This part clamps the final lens of a laser welding head and carries the outlet box below it. Datum: beam axis on the head's flat sole, z along the beam.

The lens is already centred by the head. Its rim, Ø108 and 6 mm thick, lies against the sole and has to be held without tilting; the lens weighs 1.4 kg, and its clear beam needs 100 mm. The sole has M5 threads on a 92 × 128 rectangle. The outlet box, 132 × 112 mm, seats flat on the far side with M5 screws on 110 × 98.

Fume must not get past the joints, and the arm accelerates hard in every direction. Annual quantity: 100.

Flat faces on both sides matter most here, for a level lens and tight joints, so the flange is milled from 6061 plate. Dry faces still let fine fume through, so both joints get a thin film of sealant, kept clear of the lens and of the box's glass drawer, which slides along the flange's far face. The film can't close the drawer's own gap of 0.1 mm over that face: as drawn, fume still gets in there, and the drawer's mouth must have a seal of its own. At 100 a year a casting would still need the same cuts.

The lens sits in a 108 mm seat, 7.2 mm deep in the back. A 100 mm aperture goes on through, which leaves a 4 mm ledge all round over the rim.

In a seat only as deep as the 6 mm rim, that ledge would not clamp the lens: the squeeze would be nil, and a rim slightly under size would be loose. The further 1.2 mm are for a rubber gasket 1.5 mm thick, 107 mm outside and 102 mm inside, which is laid between ledge and rim. Squeezed by 0.3 mm, it presses the lens against the sole.

The plate is 16 mm thick. Behind the lens seat 8.8 mm remain, and the blind M5 threads for the outlet box get 10.5 mm of depth without breaking through. The screws into the sole are sunk 6 mm, so their 5 mm heads lie below the face.

The outline is 150 × 146 mm with cut corners, and one corner runs out into a 30 mm ear. Anodising protects it from fume.

The model, in FreeCAD:

```python
"""Outlet flange."""

import math
import FreeCAD as App
import Part
from FreeCAD import Vector

PITCH = {3: 0.5, 4: 0.7, 5: 0.8, 6: 1, 8: 1.25, 10: 1.5, 12: 1.75, 16: 1.5}  # M16 is the fine thread of plugs and sockets
CLEAR = {3: 3.4, 4: 4.5, 5: 5.5, 6: 6.6, 8: 9, 10: 11, 12: 13.5}  # ISO 273 medium
COUNTERBORE = {3: 6.5, 4: 8, 5: 10, 6: 11, 8: 14, 10: 18, 12: 20}
LEAD = 0.5  # lead-in chamfer
LENS_D = 100
OUTLET_FLANGE = (150, 146, 16)
OUTLET_CORNER = 9
OUTLET_EAR = 30
FLANGE_APERTURE = 100


def corners(z, w, h):
    return [Vector(-w / 2, -h / 2, z), Vector(w / 2, -h / 2, z), Vector(w / 2, h / 2, z), Vector(-w / 2, h / 2, z)]


def tapped(at, m, depth):
    """Blind threads down from their mouths, drilled three pitches deeper."""
    r, pitch = m / 2, PITCH[m]
    cutters = []
    for p in at:
        end = p - Vector(0, 0, depth)
        cutters.append(Part.makeCylinder(r, depth + 1, end))
        cutters.append(Part.makeCylinder(r - pitch / 2, 3 * pitch, end - Vector(0, 0, 3 * pitch)))
    return cutters


def passing(at, m, grip, sunk):
    """Clearance holes through the grip, with counterbores above it."""
    cutters = []
    for p in at:
        cutters.append(Part.makeCylinder(CLEAR[m] / 2, grip + 1, p - Vector(0, 0, grip + 1)))
        cutters.append(Part.makeCylinder(COUNTERBORE[m] / 2, sunk + 1, p))
    return cutters


def seat(d, depth):
    """A fit up from the underside, with a lead-in."""
    r = d / 2
    lead_in = Part.makeCone(r + LEAD, r, LEAD)
    bore = Part.makeCylinder(r, depth - LEAD, Vector(0, 0, LEAD))
    return [lead_in.fuse(bore)]


def outline(points, radius=0):
    """A flat face through corners (x, y) or (x, y, radius of that corner)."""
    ends, arcs = [], []
    for i, p in enumerate(points):
        corner = Vector(p[0], p[1], 0)
        before = Vector(*points[i - 1][:2], 0) - corner
        after = Vector(*points[(i + 1) % len(points)][:2], 0) - corner
        r = p[2] if len(p) > 2 else radius
        if not r:
            ends.append((corner, corner))
            arcs.append(None)
            continue
        half = before.getAngle(after) / 2
        before.normalize()
        after.normalize()
        inward = before + after
        inward.normalize()
        start = corner + before * (r / math.tan(half))
        middle = corner + inward * (r / math.sin(half) - r)
        end = corner + after * (r / math.tan(half))
        ends.append((start, end))
        arcs.append(Part.Arc(start, middle, end).toShape())
    edges = []
    for i, arc in enumerate(arcs):
        edges.append(Part.LineSegment(ends[i - 1][1], ends[i][0]).toShape())
        if arc:
            edges.append(arc)
    return Part.Face(Part.Wire(edges))


OUTLET_SCREWS = (92, 128)
OUTLET_BOX_SCREWS = (110, 98)
OUTLET_FLANGE_HOLES = {
    "lens seat": seat(LENS_D + 8, 7.2),  # the lens's rim of 6, and a gasket of 1.5 that is squeezed by 0.3
    "aperture": [Part.makeCylinder(FLANGE_APERTURE / 2, OUTLET_FLANGE[2] + 2, Vector(0, 0, -1))],
    "screws": passing(corners(10, *OUTLET_SCREWS), 5, 10, OUTLET_FLANGE[2] - 10),
    "threads": tapped(corners(OUTLET_FLANGE[2], *OUTLET_BOX_SCREWS), 5, 10.5),
}


def outlet_flange_outline():
    w, h, c = OUTLET_FLANGE[0] / 2, OUTLET_FLANGE[1] / 2, 2 * OUTLET_CORNER
    return outline([(-w, c - h), (c - w, -h), (w - 56, -h, 12), (w - 36, -h - OUTLET_EAR), (w, -h - OUTLET_EAR), (w, h - c), (w - c, h), (c - w, h), (-w, h - c)], 5)


face = outlet_flange_outline()
thickness = OUTLET_FLANGE[2]
holes = OUTLET_FLANGE_HOLES

piece = face.extrude(Vector(0, 0, thickness))
for cutters in holes.values():
    piece = piece.cut(cutters)

result = piece.removeSplitter()
Part.show(result)
```
